This frame carries a thermal cycler's working parts above its power supply, in damp air; 3,000 are needed a year. With x from the centre, y from the rear and z from the bench, it meets: heat-sink feet at z 101, M4 at (±73, 60 and 150); below them a 92 mm fan at y 112, M4 on 82.5 mm centres; a circuit board at z 107.5, M3 at x 0 and ±70, y 176.5 and 251.5; side mouldings at x ±84.5, M3 at (y, z) 45, 148; 252, 111; 184.6, 149.6; 309.2, 112.5; a front louvre, screws at x ±28, (y, z) 299.6, 27.3 and 333.5, 81.5; the chassis' rear wall at y 9.2, M4 at x ±65, z 92; its floor at z 9.2, M3 at (±50, 278); and a drain tube, 8 mm, at (76.5, 90). Two 3 mm pips on the rear wall, at x ±55, z 92, centre the frame. A deck lies over the side walls at z 162.5. A circuit board's tongue, 19 mm wide, crosses the right wall (-x) at y 283, z 127 to reach a serial socket, and wires run along the left wall and pass through it at y 180, z 126. Lid rollers at x ±89.3, y 105, z 154 each pull up with 138 N, and cooling air enters through the louvre and leaves at the rear, over the shelf, between case sides at x ±102.5.

All these parts must line up with each other, so one sheet holds them: 1.5 mm galvanised steel, laser cut and folded. Zinc copes with the damp, and 3,000 a year doesn't call for a press tool.

The shelf takes sink, fan and board. Two side walls fold up to x ±84.5 for the mouldings and the roller studs. Each roller pulls 5.5 mm outside the wall's middle: 138 x 5.5 = 760 N mm, or about 34 MPa if 60 mm of wall shares it. The sink's feet are screwed down close to the walls, so the pull has a short way back. The shelf is bent most at the feet's outer edges, x ±77.7, where the lever is 11.6 mm: 138 x 11.6 = 1,600 N mm, or 71 MPa over the same 60 mm, and 84 MPa where the drain's slot takes 9 mm of it. Such sheet yields at 140 MPa or more, so it holds.

At the front the sheet folds down at the louvre's 58 degree slope and ends in a foot on the floor. Two tabs fold down at the rear wall. A 132 mm wide window in the leg lets air in to the fan, and a hatch in the shelf passes wires and air. The fan's opening is 88.2 mm. The drain's slot runs out through the bend.

CAD program (FreeCAD, mm):

```python
"""Cradle. The constants' heights count from the bench, but the solid's z = 0 is the shelf's underside, 99.5 mm above the bench."""

import math

import FreeCAD as App
import Part
from FreeCAD import Vector

WALL = 2.5
HALF = 105  # half the case's width
SKIN = HALF - WALL  # inner face of the flanks
RAIL_SCREWS = (45, 148), (252, 111)
SERIAL = 279.5, 114.5
DESK_AT = (213.5, 158.5)
DESK_TILT = 17
DESK = App.Placement(Vector(0, *DESK_AT), App.Rotation(Vector(1, 0, 0), -DESK_TILT))
DESK_SCREWS = ((-25, -17), (105, -16))
SOCKET_AT = DESK.inverse().multVec(Vector(-HALF, *SERIAL))
LOUVRE_TILT = 58
LOUVRE = App.Placement(Vector(0, 299.5, 12), App.Rotation(Vector(1, 0, 0), LOUVRE_TILT))  # y up the slope, z inward
LOUVRE_SCREWS, LOUVRE_STAND = [(x, y) for x in (-28, 28) for y in (13, 77)], 8
K_FACTOR = 0.38
FOOT_H = 8
CHASSIS_T = 1.2
REAR_Y = 8
FLOOR_Z = FOOT_H + CHASSIS_T
REAR_SCREW_X = 65
REAR_SCREW_Z = 92
PIP_X = 55
SHEET, CRADLE_X, CRADLE_Y, SHELF_Z, HATCH_Y = 1.5, 84.5, (30, 335), 101, 260
LEG_SCREWS = (-50, 278), (50, 278)
FAN_Y = 112
FAN_PITCH = 82.5
FAN_BORE = 88.2
FAN_SCREWS = [(i * FAN_PITCH / 2, j * FAN_PITCH / 2) for i in (-1, 1) for j in (-1, 1)]
DRIVER_Y = 210
DRIVER = (-75, 75, -38, 46)
DRIVER_SCREWS = [(x, y) for x in (-70, 0, 70) for y in (DRIVER[2] + 4.5, DRIVER[3] - 4.5)]
CLINCH = {3: (4.2, 6.3, 1.5), 4: (5.4, 7.9, 2), 5: (6.4, 8.7, 2)}  # shank, body, height
BLOCK_Y = 105
SINK_SCREWS = [(x, y) for x in (-73, 73) for y in (-45, 45)]
DECK_Z = 165
DRAIN_AT = (76.5, BLOCK_Y - 15)
PIVOT = (BLOCK_Y, 179)
HOOK_R = 25
CATCH_Z = PIVOT[1] - HOOK_R
RIVET_D = 5


def sin(angle):
    return math.sin(math.radians(angle))


def tan(angle):
    return math.tan(math.radians(angle))


def on_block(points):
    return [(x, BLOCK_Y + y) for x, y in points]


def desk(y, z=0):
    p = DESK.multVec(Vector(0, y, z))
    return p.y, p.z


def patch(x0, x1, y0, y1, r):
    """A cutter with rounded corners, right through the sheet."""
    box = Part.makeBox(x1 - x0, y1 - y0, 3 * SHEET, Vector(x0, y0, -SHEET))
    upright = [e for e in box.Edges if e.BoundBox.ZLength > 2 * SHEET]
    return box.makeFillet(r, upright)


def pads(w, l, r, at):
    return [patch(x - w / 2, x + w / 2, y - l / 2, y + l / 2, r) for x, y in at]


def discs(d, at):
    return [Part.makeCylinder(d / 2, 3 * SHEET, Vector(x, y, -SHEET)) for x, y in at]


def both_sides(points):
    return [(side * x, y) for x, y in points for side in (-1, 1)]


def allowance(t, angle):
    return math.radians(abs(angle)) * t * (1 + K_FACTOR)


def gain(t, angle=90):
    """From a bend's line in the flat to the corner of the folded mid-planes."""
    return 1.5 * t * tan(abs(angle) / 2) - allowance(t, angle) / 2


def wall_bends(x, t, y0, y1):
    """Two walls that fold up, their outer faces at +-x."""
    line = x - t / 2 - gain(t)
    return [((line, y1), (line, y0), 90), ((-line, y0), (-line, y1), 90)]


def up_wall(x, t, height):
    """Where a height over the underside lies in the flat of such a wall."""
    return x - t - 2 * gain(t) + height


def leg_y(z):
    """Of the mid-plane of the cradle's front leg, which lies behind the louvre."""
    p = LOUVRE.multVec(Vector(0, 0, LOUVRE_STAND + SHEET / 2))
    return p.y + (z - p.z) / tan(LOUVRE_TILT)


KNEE_Y = leg_y(SHELF_Z - SHEET / 2) - gain(SHEET, 180 - LOUVRE_TILT)


def leg_flat(z):
    return KNEE_Y - gain(SHEET, 180 - LOUVRE_TILT) + (SHELF_Z - SHEET / 2 - z) / sin(LOUVRE_TILT)


ANKLE_Y = leg_flat(FLOOR_Z + SHEET / 2) - gain(SHEET, LOUVRE_TILT)
TAB_X, TAB_Y = (PIP_X + 1.7, 76), REAR_Y + CHASSIS_T + SHEET / 2 + gain(SHEET)
CRADLE_BENDS = [
    ((-80, ANKLE_Y), (80, ANKLE_Y), -LOUVRE_TILT),
    ((-80, KNEE_Y), (80, KNEE_Y), LOUVRE_TILT - 180),
    *[((b + 1, TAB_Y), (a - 1, TAB_Y), -90) for a, b in (TAB_X, (-TAB_X[1], -TAB_X[0]))],
    *wall_bends(CRADLE_X, SHEET, CRADLE_Y[0] - 1, CRADLE_Y[1] + 1),
]
WALL_TIES, GROMMET_AT, GROMMET_D = ((55, 124), (145, 124)), (180, 126), 20


def cradle_flat():
    def wall(*points):
        return [(up_wall(CRADLE_X, SHEET, z - SHELF_Z + SHEET), y) for y, z in points]

    def foot(y):
        return ANKLE_Y - gain(SHEET, LOUVRE_TILT) + leg_y(FLOOR_Z + SHEET / 2) - y

    def tab(z):
        return -up_wall(-REAR_Y - CHASSIS_T, SHEET, SHELF_Z - z)

    top, y, (y0, y1) = DECK_Z - WALL - 0.5, SOCKET_AT.y, CRADLE_Y
    edge = wall((y0, top), (150, top), desk(-42, -10), desk(y - 11, -8), desk(y - 11, -27),
                desk(y + 11, -27), desk(y + 11, -8), (y1, 112.5))
    rear_y, slot_y = REAR_Y + CHASSIS_T + 0.7, TAB_Y + 3
    tabs = [(TAB_X[0] - 2, rear_y), (TAB_X[0] - 2, slot_y), (TAB_X[0], slot_y), (TAB_X[0], tab(85)),
            (TAB_X[1], tab(85)), (TAB_X[1], slot_y), (TAB_X[1] + 2, slot_y), (TAB_X[1] + 2, rear_y)]
    rear = [(SKIN - 0.5, rear_y), (SKIN - 0.5, y0 - 2), (78, y0 - 2), (78, y0)]  # floors the exhaust's room
    right = [*tabs, *rear, *edge, (80, y1), (76, y1 + 4), (76, foot(271))]
    left = [(-px, py) for px, py in reversed(right)]
    points = [Vector(px, py, 0) for px, py in right + left]
    plate = Part.Face(Part.makePolygon(points + points[:1])).extrude(Vector(0, 0, SHEET))

    holes = discs(CLINCH[3][0], both_sides(wall(*RAIL_SCREWS, *[desk(*p) for p in DESK_SCREWS])))
    holes += discs(RIVET_D + 0.1, both_sides(wall((BLOCK_Y, CATCH_Z))))
    holes += discs(CLINCH[4][0], both_sides([(REAR_SCREW_X, tab(REAR_SCREW_Z))]))
    holes += pads(2, 4, 0.5, wall(*[(py, pz + dz) for py, pz in WALL_TIES for dz in (-3, 3)]))
    holes += discs(GROMMET_D, wall(GROMMET_AT))
    holes += discs(FAN_BORE, [(0, FAN_Y)])
    holes += discs(CLINCH[4][0], [(px, FAN_Y + py) for px, py in FAN_SCREWS])
    holes += discs(4.5, on_block(SINK_SCREWS))
    holes.append(patch(-4.5, 13, -4.5, 4.5, 4).translated(Vector(*DRAIN_AT, 0)))  # runs through the bend
    holes += discs(CLINCH[3][0], [(px, DRIVER_Y + py) for px, py in DRIVER_SCREWS])
    holes += [patch(-66, 66, HATCH_Y, 330, 6), patch(-66, 66, leg_flat(75), leg_flat(34), 6)]  # ways for wires and air
    holes += discs(3.4, [(px, leg_flat(LOUVRE.multVec(Vector(0, py, LOUVRE_STAND + SHEET / 2)).z))
                         for px, py in LOUVRE_SCREWS])
    holes += discs(3.4, [(px, foot(py)) for px, py in LEG_SCREWS])
    return plate.cut(holes)


flat = cradle_flat()
t = SHEET
bends = CRADLE_BENDS

# each frame has x along the bend's line and y towards the flap
frames = [App.Placement(Vector(*a, 0), App.Rotation(Vector(0, 0, 1), math.degrees(math.atan2(b[1] - a[1], b[0] - a[0]))))
          for a, b, _ in bends]
zones = []
for frame, (a, b, angle) in zip(frames, bends):
    width = allowance(t, angle)
    zone = Part.makeBox(math.dist(a, b), width, 3 * t, Vector(0, -width / 2, -t))
    zones.append(zone.transformed(frame.toMatrix()))
flaps = [(solid, [solid]) for solid in flat.cut(zones).Solids]

for frame, (a, b, angle) in zip(frames, bends):
    width = allowance(t, angle)
    length = math.dist(a, b)
    x_dir = frame.Rotation.multVec(Vector(1, 0, 0))
    y_dir = frame.Rotation.multVec(Vector(0, 1, 0))
    corners = [Vector(0, 0, -t), Vector(length, 0, -t), Vector(length, 0, 2 * t), Vector(0, 0, 2 * t)]
    corners = [frame.multVec(p) for p in corners]
    section = Part.Face(Part.makePolygon(corners + corners[:1]))
    spans = section.common(flat).Faces
    middle = spans[0].CenterOfMass
    root, flap = [next(f for f in flaps if f[0].isInside(middle + y_dir * (s * width), 1e-4, True)) for s in (-1, 1)]
    centre = frame.multVec(Vector(0, -width / 2, 2 * t if angle > 0 else -t))
    axis = x_dir * math.copysign(1, angle)
    root[1].extend([s.translated(y_dir * -width).rotated(centre, axis, abs(angle)) for s in flap[1]])
    root[1].extend([f.translated(y_dir * (-width / 2)).revolve(centre, axis, abs(angle)) for f in spans])

result = root[1][0].multiFuse(root[1][1:]).removeSplitter()
Part.show(result)
```
